The top and sides of a benchtop ice trap must come off for service while it stands upright. Heights are above the bench, distances back from the tray's front edge, in mm.

- Tray: 445 wide; side skirts 14 to 27 high, tapped M4 at 50 and 517 back, 19.5 high.
- Front and rear panels: 462 wide, 317.9 high. Their side lips end 19 and begin 556.8 back. The rear face, at 578.8, has M4 nuts at the centre and ±180, 308 high.
- A cold flange, 370 across, centred 252 back, rises through the top to 332. Don't touch it.
- 5 mm sponge seals lie round it (367 to 387 across, on a face 318 high) and on the front panel. They push up with about 300 N, which two ribs under the top carry. Spills run off outside.
- Air enters at left through a condenser, 215 × 224, centred 447.5 back and 150 high, and leaves at right.
- No opening admits a 12.5 mm ball.
- 200 a year.

Top and sides are one piece of 1.2 mm DC01 steel, so no seam lies where spills run. It is turret punched, because each side has 440 equal slots, then bent and powder coated. The slots are 20 × 3 mm, too narrow for a finger, with webs of at least 2.85 mm.

The round opening is 374 mm. It passes the flange with 2 mm to spare all round, and still covers 6.5 mm of the sponge ring's width. The underside is 320.8 mm high, which presses the 5 mm sponge to 2.8 mm at the ring and 2.9 mm at the front, before the sheet gives.

The sides clear the 462 mm panels, then step in 9.3 mm to lie against the tray's skirts, where screws enter from the side. The steps run only from 24 to 552 mm back. They pass between the panels' side lips, so the cover lifts straight up.

A 22 mm lip turns down behind the rear panel. Its holes are 5.5 mm, 1 mm wider than the others, because the errors of several bends add up there.

CAD program (build123d, mm):

```python
"""Cover. z = 0 is the top face of the tray, 27 mm above the bench; y = 0 is the tray's front edge, and y runs back."""

from build123d import *

WIDTH, DEPTH, TOP = 466, 580, 322
THIN, THICK, BEND_R = 1.2, 2, 2  # the cabinet's sheets, and the inside radius of every bend
FOOT_H = 25
DECK = FOOT_H + THICK
TRAY_W = 445
SKIRT = 13
STEP_Y, REAR_LIP = (24, 552), 22  # the cover steps in to the tray's skirts, and turns down at the back
OPENING_D = 374
SLOT, SLOT_PITCH = (20, 3), (23.7, 5.85)
SIDE_SLOTS, SIDE_SLOTS_AT = (10, 44), (440, 176)  # on both sides
M4_CLEAR = 4.5
SIDES, COVER_SCREW_Y, COVER_SCREW_Z = (-1, 1), (50, 517), 19.5
LIP_SCREWS = [(x, 308) for x in (-180, 0, 180)]
POT_Y = 252
FRONT = Rot(90, 0, 0)
RIGHT = Rot(0, 90, 0)
CUT = Mode.SUBTRACT


def folded(plane, line, t, start, end):
    """Sheet bent along its middle line, from start to end across the plane."""
    with BuildPart() as sheet:
        with BuildSketch(plane.offset(start)):
            with BuildLine():
                FilletPolyline(*line, radius=BEND_R + t / 2)
            trace(line_width=t)
        extrude(amount=end - start, dir=plane.z_dir)
    return sheet.part


def pierce(places, d, turn=Rot(), reach=4):
    with Locations(*[Pos(*p) * turn for p in places]):
        Cylinder(d / 2, 2 * reach, mode=CUT)


def slots(plane, at, count, reach):
    with Locations(plane.location * Pos(*at)), GridLocations(*SLOT_PITCH, *count):
        Box(*SLOT, 2 * reach, mode=CUT)


m, r = THIN / 2, BEND_R + THIN
x, step, top = WIDTH / 2 - m, TRAY_W / 2 + m, TOP - DECK - m
with BuildPart() as cover:
    add(folded(Plane.XZ, [(-x, r), (-x, top), (x, top), (x, r)], THIN, r - DEPTH, 0))
    for s in SIDES:
        add(folded(Plane.XZ, [(s * x, 2 * r), (s * x, m), (s * step, m), (s * step, -SKIRT)], THIN, -STEP_Y[1], -STEP_Y[0]))
    add(folded(Plane.YZ, [(DEPTH - 2 * r, top), (DEPTH - m, top), (DEPTH - m, top + m - REAR_LIP)], THIN, r - WIDTH / 2, WIDTH / 2 - r))
    pierce([(0, POT_Y, top)], OPENING_D)
    pierce([(s * step, y, COVER_SCREW_Z - DECK) for s in SIDES for y in COVER_SCREW_Y], M4_CLEAR, RIGHT)
    pierce([(x, DEPTH, z - DECK) for x, z in LIP_SCREWS], M4_CLEAR + 1, FRONT)  # wide, as several bends lie between
    slots(Plane.YZ, (SIDE_SLOTS_AT[0], SIDE_SLOTS_AT[1] - DECK), SIDE_SLOTS, WIDTH)

result = cover.part
```
